The front of a surveillance drone's body needs a removable cover over its computer. It keeps rain out and carries only the air stream and a hand's grip. Datum: centreline x = 0, y aft, z above the ground.

- It continues the fuselage at y = -104: crown at z = 219, half widths 67 at z = 211, 71 at 196 and 97 at 169.
- Below, it meets a chin whose rim is half an ellipse, 97 half wide and 110 long, on a plane that starts at z = 156 and climbs 5 degrees forward.
- A fuselage lip reaches 6 mm forward. It lies about 2.5 mm inside the outer surface, and up to 3.4 mm where the flanks stand nearly upright. Its foam, 1.5 mm thick, must be squeezed to 1 mm.
- Two M2.5 threads end at (±89.2, -115, 169.6); their axes point outward and 40 degrees up. A driver must pass over the front arm beside each, which at y = -115 starts at x = ±119 and has its top at z = 186.
- The computer and its screws reach z = 187 over x ±43, y -162 to -106.
- Painted appearance; 60 a year.

The lip fixes the skin: 2.5 mm less 1 mm of squeezed foam leaves a 1.5 mm wall. That is ample for a cover that carries only air and a hand. Where the flanks stand nearly upright, below z = 165 and near z = 205, the lip lies deeper. A skin of 2.1 mm there would leave a gap of 1.3 mm, so the foam would be squeezed by 0.2 mm instead of 0.5 mm and might let rain through. The skin therefore grows inward there by up to 0.3 mm more, to at most 2.4 mm, and the gap is about 1 mm all round. The added skin fades out toward the tip, so the inside has no step. At 60 a year a mould for this double-curved shape would not pay, so it is sintered in PA12 and painted. It is built tip up, because layers lying nearly flat along the crown would show as terraces.

Elliptic flanks run from the fuselage's section to the tip under a cambered crown that falls forward. A 6 mm radius rounds the crown's edge. The rear edge stops 0.2 mm short of the fuselage, so that paint does not bind.

At each screw the thin skin becomes a local pad, 8 mm across, with 3 mm under the head. The head sinks into a 5.2 mm recess along the screw's raised axis, and the 2.9 mm hole gives the M2.5 screw some play. The lower edge follows the chin's 5 degree plane, so the cover lifts straight off.

The part in FreeCAD (millimetres):

```python
"""Nose cover."""

import math
import FreeCAD as App
import Part
from FreeCAD import Vector

CLEAR = {2: 2.4, 2.5: 2.9, 3: 3.4, 4: 4.5}  # for screws, by thread
WALL = 1.6
FUSELAGE = [
    (-127, 212, 66, 204, 69, 191, 90, 165, 91, 151, 69, 122, 122, 0),
    (-104, 219, 67, 211, 71, 196, 97, 169, 98, 150, 79, 122, 122, 0),
    (-78, 225, 67, 217, 73, 202, 109, 178, 107, 148, 85, 122, 122, 0),
    (-50, 230, 66, 222, 75, 205, 115, 181, 110, 146, 86, 122, 122, 0),
    (0, 236, 62, 228, 75, 206, 116, 181, 110, 146, 86, 122, 122, 0),
    (52, 238, 57, 230, 74, 206, 116, 181, 110, 146, 86, 122, 122, 0),
    (78, 238, 53, 230, 69, 203, 105, 174, 104, 147, 84, 122, 122, 10),
    (105, 238, 49, 230, 64, 206, 84, 177, 84, 149, 68, 122, 122, 35),
    (140, 237, 43, 230, 59, 210, 66, 181, 61, 151, 43, 125, 122, 75),
    (190, 236, 33, 231, 52, 211, 58, 183, 50, 155, 30, 133, 128, 100),
    (244, 235, 27, 230, 47, 210, 54, 183, 47, 156, 27, 136, 129, 100),
]
BLENDS = [(0.8, 0.1), (0.25, 0.6), (0.35, 0.14), (0.25, 0.3), (0.25, 0.1), (0.05, 0.5)]  # share of each flank that the corners at its two ends round off
FULL_BLEND = 0.46
KEEL = FUSELAGE[0][12]
SEAM = 0.2
PARTING = 156
NOSE_SEAM = FUSELAGE[1][0]
NOSE_RISE = 5  # degrees that its lower edge climbs toward the tip
NOSE = [(154, 112), (161, 109), (168, 105), (175, 100), (182, 96), (189, 92), (196, 89), (203, 86), (210, 84), (217, 82), (224, 80)]  # height at the seam, length
NOSE_EXTRA = (0.3, 0.3, 0.2, 0, 0, 0, 0.1, 0.2, 0.3, 0.3, 0.3)  # skin added inside at each of these heights, most where the flanks stand upright, so that the lip's foam is squeezed to 1 mm
NOSE_CROWN = [(-230, 176), (-188, 191), (-146, 206), (NOSE_SEAM, FUSELAGE[1][1]), (-62, 230)]
NOSE_EDGE_R = 6
NOSE_SCREW, NOSE_SCREW_RISE = (91.5, -115, 171.5), 40  # the screw's seat; it stands square to the skin, so that a driver passes over the front arm
NOSE_GRIP = 3


def between(a, b, share):
    return a + (b - a) * share


def row_at(y):
    """The fuselage's row at y, on curves that pass through the given rows and never overshoot them."""
    rates = [[(v - u) / (b[0] - a[0]) for u, v in zip(a, b)] for a, b in zip(FUSELAGE, FUSELAGE[1:])]
    slopes = [rates[0], *([2 * p * q / (p + q) if p * q > 0 else 0 for p, q in zip(a, b)] for a, b in zip(rates, rates[1:])), rates[-1]]
    k = max([0] + [i for i, row in enumerate(FUSELAGE[:-1]) if row[0] <= y])
    step = FUSELAGE[k + 1][0] - FUSELAGE[k][0]
    t = (y - FUSELAGE[k][0]) / step
    return [(1 + 2 * t) * (1 - t) ** 2 * a + t * (1 - t) ** 2 * step * p + t * t * (3 - 2 * t) * b + t * t * (t - 1) * step * q
            for a, b, p, q in zip(FUSELAGE[k], FUSELAGE[k + 1], slopes[k], slopes[k + 1])]


def frame_at(y):
    """Corners of the right half of the section at y, from ridge to keel, and the blends between them."""
    _, crown, *sizes, keel, roundness = row_at(y)
    blends = [[between(share, FULL_BLEND, roundness / 100) for share in pair] for pair in BLENDS]
    ridge = (crown - blends[0][0] * sizes[1] / 2) / (1 - blends[0][0] / 2)
    points = [Vector(x, y, z) for x, z in [(0, ridge), *zip(sizes[::2], sizes[1::2]), (0, keel)]]
    return points, blends


def bezier(*poles):
    curve = Part.BezierCurve()
    curve.setPoles(list(poles))
    return curve.toShape()


def outline_at(y):
    """The whole section at y: straight flanks with a blend round every corner."""
    half, blends = frame_at(y)
    points = half + [Vector(-p.x, p.y, p.z) for p in half[-2:0:-1]]
    shares = blends + [pair[::-1] for pair in blends[::-1]]
    flanks = [(between(a, b, s), between(b, a, t)) for a, b, (s, t) in zip(points, points[1:] + points[:1], shares)]
    return Part.Wire([edge for k, corner in enumerate(points)
                      for edge in (bezier(flanks[k - 1][1], corner, flanks[k][0]), Part.makeLine(*flanks[k]))])


def half_width(y, z):
    across = Part.makeLine(Vector(0, y, z), Vector(200, y, z))
    return max(v.X for v in Part.Face(outline_at(y)).common(across).Vertexes)


def nose_plane(z):
    """A plane through the nose's seam at height z, climbing toward the tip."""
    return App.Placement(Vector(0, NOSE_SEAM, z), App.Rotation(Vector(1, 0, 0), -NOSE_RISE))


def nose_body(wall=0.0, extra=(0,) * len(NOSE)):
    """Elliptic flanks under a cambered crown; with wall, the room inside, whose flanks move in further by extra at each height."""
    (ridge, edge, *_), blends = frame_at(NOSE_SEAM)
    blend, brim = between(ridge, edge, blends[0][0]), between(ridge, edge, 2)
    sections = []
    for y, z in NOSE_CROWN:
        rise = z - FUSELAGE[1][1] - wall
        left, right = Vector(-blend.x, y, blend.z + rise), Vector(blend.x, y, blend.z + rise)
        sides = Part.makePolygon([
            right,
            Vector(brim.x, y, brim.z + rise),
            Vector(brim.x, y, KEEL + rise),
            Vector(-brim.x, y, KEEL + rise),
            Vector(-brim.x, y, brim.z + rise),
            left,
        ])
        sections.append(Part.Wire([bezier(left, Vector(0, y, ridge.z + rise), right), *sides.Edges]))
    crown = Part.makeLoft(sections, True, False, False, 8)

    spine, valley = frame_at(NOSE_SEAM)[0][1:3]
    sections = []
    for (z, length), more in zip(NOSE, extra):
        width = half_width(NOSE_SEAM, z) if z < spine.z - 5 else between(valley.x, spine.x, (z - valley.z) / (spine.z - valley.z))
        place = nose_plane(z)
        ellipse = Part.Ellipse(
            place.multVec(Vector(0, length - 1.2 * wall, 0)),
            place.multVec(Vector(-(width - 1.3 * wall - more), 0, 0)),
            place.Base,
        )
        sections.append(Part.Wire([ellipse.toShape()]))
    nose = Part.makeLoft(sections, True, False, False, 8).common(crown)
    nose = nose.cut(Part.makeBox(400, 200, 300, Vector(-200, NOSE_SEAM - SEAM + wall, 50))).Solids[0]

    # the crown's rim, without the smooth lines that run along the crown at constant x
    rim = [e for e in nose.Edges
           if e.CenterOfMass.y < NOSE_SEAM - 5 and e.CenterOfMass.z > NOSE_CROWN[0][1] and e.BoundBox.XLength > 1]
    return nose.makeFillet(NOSE_EDGE_R - wall, rim)


def nose_screw_places(depth=0.0):
    """Point and outward direction of each screw, depth below its seat."""
    rise = math.radians(NOSE_SCREW_RISE)
    places = []
    for side in (-1, 1):
        way = Vector(side * math.cos(rise), 0, math.sin(rise))
        places.append((Vector(side * NOSE_SCREW[0], *NOSE_SCREW[1:]) - way * depth, way))
    return places


room = nose_body(WALL, NOSE_EXTRA)
for point, way in nose_screw_places(NOSE_GRIP):
    room = room.cut(Part.makeCylinder(4, 12, point, way))

nose = nose_body()
below = Part.makeBox(400, 400, 100, Vector(-200, -200, -100))
nose = nose.cut(below.transformed(nose_plane(PARTING).toMatrix()))
nose = nose.cut(room)
for point, way in nose_screw_places():
    nose = nose.cut(Part.makeCylinder(2.6, 10, point, way))
    nose = nose.cut(Part.makeCylinder(CLEAR[2.5] / 2, 12, point - way * 6, way))

result = nose
Part.show(result)
```
